An open cart carries a rolled rain curtain along each side, under the roof. It needs a rod to hang from. Coordinates are mm rearward of the front axle, then mm above ground.

- Roll: 104 across, 3.3 kg. Its axis follows the corners 325/1524, 640/1638, 1100/1672 and 2240/1682, rounded to a radius of 700 at the second and 2500 at the third, and lies 570 from the cart's middle. The roll itself reaches only from 371 to 2207.
- Six webbing straps, 25 wide, go round roll and rod together.
- Front end: the rear face of a cross tube, at 322/1560, which faces back and up at 31°. The tube ends 540 from the middle.
- Rear end: the inner side of an upright pillar, also 540 from the middle, whose front edge is at 2217.
- The roof's lower edge is level at 1603 as far as 345, rises to 560/1700 and on to 1000/1752, then stays level. Keep below it.
- Humps double the weight.
- 80 a year.

The roll is curved, so a straight rod would leave some straps long and others tight. I bend the rod to follow the roll, 46 mm above its axis and 36 inboard. All six straps are then alike, and the rod lies flush against the pillar's inner side.

It leaves the cross tube square to its face and turns through a 60 mm bend onto the roll's line. Two long, gentle bends follow, and it ends flat along the pillar, where 23 mm overlap for the weld. It stays below the roof's edge all the way.

The tube is 12 mm across with a 1.5 wall, about 1.94 m long, and weighs 0.75 kg. Welded at both ends and carrying twice the roll's weight and its own, it sees 79 N x 1,940 / 12 / 116 mm³ = 110 MPa, under half of mild steel's yield. Standing, it sags about 5 mm, which the curtain hides. Mild steel bends and welds without trouble, and the rod is coated with the canopy.

The model, in CadQuery:

```python
"""Curtain rod. Y points rearward from the front axle and Z up from the ground; it is drawn in the cart's middle plane, and stands 534 to either side of it."""

from math import acos, cos, radians, sin, tan
import cadquery as cq

SIDE_VIEW = "YZ"
THIN_WALL = 1.5
HEADER_AT = (305, 1550)
ROOF_RAIL_RISE = 31
ROD_D = 12
ROD_OFFSET = (36, 46)
CURTAIN_LINE = [(325, 1524), (640, 1638, 700), (1100, 1672, 2500), (2240, 1682)]

HEADER_OUT = (cos(radians(ROOF_RAIL_RISE)), sin(radians(ROOF_RAIL_RISE)))  # points squarely out of the cross tube's rear face


def spot(y):
    """A point (u, v) squarely behind the cross tube's middle."""
    return (HEADER_AT[0] + y * HEADER_OUT[0], HEADER_AT[1] + y * HEADER_OUT[1])


def track(points):
    """Straights through the corners (u, v), joined by an arc where a corner gives a radius as its third number."""
    spots = [cq.Vector(p[0], p[1], 0) for p in points]
    path = cq.Workplane(SIDE_VIEW).moveTo(*points[0][:2])
    for k in range(1, len(points) - 1):
        p, r = spots[k], points[k][2]
        a, b = (spots[k - 1] - p).normalized(), (spots[k + 1] - p).normalized()
        half = acos(a.dot(b)) / 2
        start = p + a * (r / tan(half))
        middle = p + (a + b).normalized() * (r / sin(half) - r)
        end = p + b * (r / tan(half))
        path = path.lineTo(start.x, start.y).threePointArc((middle.x, middle.y), (end.x, end.y))
    return path.lineTo(*points[-1][:2]).wire()


def raised(points, by):
    """The inner corners of a line that bends downward, moved up; their radii grow with it."""
    spots = [cq.Vector(p[0], p[1], 0) for p in points]
    moved = []
    for k in range(1, len(points) - 1):
        a, b = (spots[k] - spots[k - 1]).normalized(), (spots[k + 1] - spots[k]).normalized()
        q = spots[k] + cq.Vector(-a.y - b.y, a.x + b.x, 0) * (by / (1 + a.dot(b)))
        moved.append((q.x, q.y, points[k][2] + by))
    return moved


def curtain_rod_path():
    end, height = CURTAIN_LINE[-1]
    over = raised(CURTAIN_LINE, ROD_OFFSET[1])
    return track([spot(20), (*spot(77), 60), *over, (end, height + ROD_OFFSET[1])])


def make_curtain_rod():
    start = cq.Plane(origin=(0, *spot(20)), xDir=(1, 0, 0), normal=(0, *HEADER_OUT))
    return (
        cq.Workplane(start)
        .circle(ROD_D / 2)
        .circle(ROD_D / 2 - THIN_WALL)
        .sweep(curtain_rod_path())
    )


result = make_curtain_rod()
```
